Two upright rails stand on the load shelf of a powered exoskeleton, and this piece fixes a rail's foot to the shelf. The rail is box section, 40 by 20 mm outside with 2 mm walls. It has a 5.5 mm hole in each narrow side, 24 mm above the shelf, and strap slots in its front that begin 37 mm up and must stay open. The shelf is 8 mm thick and has two 6.6 mm holes under the rail, 20 mm apart along its wide side, for M6 x 20 screws from below. When the machine hangs from its overhead safety line, each rail is pulled up with about 540 N, and a fall adds a shock. The wearer's push on his harness can also bend each rail's foot fore and aft with 60 N m. The rail must come off again for service. Four pieces a year.

A thin-walled rail has no metal for threads at its end, and welding would make it permanent. A solid plug inside it gives both sets of screws something to hold. I mill it from 6061 bar, 35.7 by 15.7 mm, which slides into the 36 by 16 mm opening with 0.3 mm of play.

It is 36 mm long, so it ends 1 mm below the first strap slot. Two M6 threads, 14 mm deep, take the shelf's screws, which reach 12 mm in. An M5 thread in each narrow side, 10 mm deep and 24 mm up, meets the rail's holes and stays clear above the M6 drillings. At 540 N each of the two side screws carries 270 N across, which is little. The 60 N m tips the plug over its edge, 7.8 mm from the screws, and pulls each M6 with 3.8 kN. The top edge has a 1 mm chamfer, so that the rail slips on.

CAD program (build123d, mm):

```python
"""Rail plug."""

import math
from build123d import *

RAIL = (40, 20)
RAIL_WALL = 2
PLUG_L, PLUG_PITCH, PLUG_SCREWS = 36, 20, (24,)
PITCH = {2.5: 0.45, 3: 0.5, 4: 0.7, 5: 0.8, 6: 1, 8: 1.25, 10: 1.5}
POINT = math.tan(math.radians(20)) / 2  # a 140 degree drill's point, per mm of diameter
X = Vector(1, 0, 0)
BOTH = (1, -1)


def spot(at, out):
    """A place on a face, with z pointing out of the metal."""
    return Plane(origin=at, z_dir=out).location


def under(places):
    return [p * Rot(180, 0, 0) for p in places]


def hole(places, d, depth, thread=None, ream=None, seat=None, sink=None):
    """Drilled holes. thread: (diameter, depth); ream: (diameter, depth); seat: a counterbore's (diameter, depth); sink: a countersink's diameter."""
    tool = Solid.make_cylinder(d / 2, depth + 0.5, Plane((0, 0, -depth))).fuse(Solid.make_cone(0, d / 2, d * POINT, Plane((0, 0, -depth - d * POINT))))
    for wide, deep in filter(None, (thread, ream, seat)):
        tool = tool.fuse(Solid.make_cylinder(wide / 2, deep + 0.5, Plane((0, 0, -deep))))
    if sink:
        tool = tool.fuse(Solid.make_cone(0, sink / 2 + 1, sink / 2 + 1, Plane((0, 0, -sink / 2))))
    with Locations(*places):
        add(tool.clean(), mode=Mode.SUBTRACT)


def tapped(places, d, depth, pitch=None):
    pitch = pitch or PITCH[d]
    hole(places, d - pitch, depth + 2.5 * pitch, thread=(d, depth))


PLUG_HOLES = [Pos(k * PLUG_PITCH / 2, 0) for k in BOTH]

wide = RAIL[0] - 2 * RAIL_WALL - 0.3
with BuildPart() as part:
    with BuildSketch():
        RectangleRounded(wide, RAIL[1] - 2 * RAIL_WALL - 0.3, 2)
    extrude(amount=PLUG_L)
    chamfer(part.faces().sort_by(Axis.Z)[-1].edges(), 1)
    tapped(under(PLUG_HOLES), 6, 14)
    tapped([spot((k * wide / 2, 0, z), k * X) for k in BOTH for z in PLUG_SCREWS], 5, 10)

result = part.part
```
